Top of a robot's mast, carrying the neck joint and both shoulder joints in line with their motors. 100 a year. Datum: middle of the top face, level with the shoulder axes in y; y back, z up.

- Neck joint on top, axis at y 2: M3 at x ±20, y ±11.5 from the axis. Motor below: M2.5 at x ±9.5, 6.5 ahead and 30 behind. Lead hole: 14 mm, 33 ahead.
- Shoulder joints on outward faces at x ±170, axes at z −55: M3 at y ±20, z ±11.5 from the axis. Motors inside: M3 at y ±11, 7 above and 44 below. Lead hole: 14 mm, 35 above.
- Each motor has a 13 mm centring boss. Each joint has two 3 mm pins, diagonally 21 and 5.5 from the axis.
- Steel tubes, 25 mm square, are welded on below at x ±52.5 and inside the side faces at z −121.
- Each shoulder bends its face with 12 Nm.

Three joints on three faces suggest one folded sheet: a single blank holds all the hole patterns, and two bends make the side faces. I use 3 mm S235, which welds to the tubes, and fold it to a channel 340 mm wide and 84 mm deep, with legs 135 mm long that reach past the tubes at z −121.

A leg is held at its top and by its tube, about 118 mm apart, with the shoulder between them. The 12 Nm then bends it with about 12 × 66 / 118 = 6.7 Nm. Across the 13 mm bore 71 mm of width remains, a section modulus of 106 mm³, so the stress is about 63 MPa, against a yield of 235.

Motor and joint must share an axis, so the boss bores and pin holes are reamed in one jig after folding. The pin holes are 3.1 mm, a little easy, so that a joint can settle on its motor's shaft before its screws are tightened. The joints' M3 threads are tapped in the sheet, so they can be fitted from outside.

CAD program (CadQuery, mm):

```python
"""Shoulder beam, drawn where it sits in the robot: the middle of its top face, the brief's datum, lies at (0, 58, 1290)."""

import cadquery as cq

NECK_Y = 60
SHOULDER_X, SHOULDER_Y, SHOULDER_Z = 277, 58, 1235
LARGE = dict(nose=15, tail=50, width=30, height=48, screw=3, holes=[(x, y) for x in (-7, 44) for y in (-11, 11)], spline=7.6)
MEDIUM = dict(nose=10.5, tail=34.7, width=25, height=35, screw=2.5, holes=[(x, y) for x in (-6.5, 30) for y in (-9.5, 9.5)], spline=5.9)
CLEAR = {2: 2.4, 2.5: 2.9, 3: 3.4, 4: 4.5, 5: 5.5, 6: 6.6, 8: 9, 10: 11}
PLATE = 3
BOSS_BORE = 13
DOWEL_EASY = 3.1
CARTRIDGE = 48
HOUSING_HOLES = [(x, y) for x in (-11.5, 11.5) for y in (-20, 20)]
HOUSING_DOWELS = [(-5.5, -21), (5.5, 21), (-5.5, 21), (5.5, -21)]  # only the first two are used here
CRADLE_BASE = 59
CABLE_HOLE_D = 14
SWING_PLATE = SHOULDER_X - CRADLE_BASE - CARTRIDGE
BEAM_Z = 1290
BEAM_FRONT = 16
BEAM_BACK = 100
BEAM_DROP = 135

ONE = [(0, 0)]
LOCATING_HOLES = [(BOSS_BORE, ONE), (DOWEL_EASY, HOUSING_DOWELS[:2])]  # reamed in one jig, they bring a motor in line with its joint


def block(half, top, radius):
    """A block from the beam's lower edge up to z = top, rounded along its two upper edges."""
    return (
        cq.Workplane("XY", origin=(0, (BEAM_FRONT + BEAM_BACK) / 2, BEAM_Z - BEAM_DROP))
        .box(2 * half, BEAM_BACK - BEAM_FRONT, top - (BEAM_Z - BEAM_DROP), centered=(True, True, False))
        .edges("|Y and >Z")
        .fillet(radius)
    )


def channel(half, thickness):
    """A U of sheet, open below, with legs half apart from x = 0 inside."""
    return block(half + thickness, BEAM_Z, 2 * thickness).cut(block(half, BEAM_Z - thickness, thickness))


def swing_frame(s):
    return cq.Plane(origin=(s * SWING_PLATE, SHOULDER_Y, SHOULDER_Z), xDir=(0, 0, -1), normal=(s, 0, 0))


PAN_FRAME = cq.Plane(origin=(0, NECK_Y, BEAM_Z), xDir=(0, 1, 0), normal=(0, 0, 1))
PAN_CABLE_HOLE, SWING_CABLE_HOLE = (-33, 0), (-35, 0)
BEAM_MOUNTS = [(swing_frame(1), LARGE, SWING_CABLE_HOLE), (swing_frame(-1), LARGE, SWING_CABLE_HOLE), (PAN_FRAME, MEDIUM, PAN_CABLE_HOLE)]

beam = channel(SWING_PLATE - PLATE, PLATE)
for place, servo, cable_hole in BEAM_MOUNTS:
    for d, spots in ((3, HOUSING_HOLES), (CLEAR[servo["screw"]], servo["holes"]), *LOCATING_HOLES, (CABLE_HOLE_D, [cable_hole])):
        beam = beam.cut(cq.Workplane(place).pushPoints(spots).circle(d / 2).extrude(-PLATE))

result = beam
```
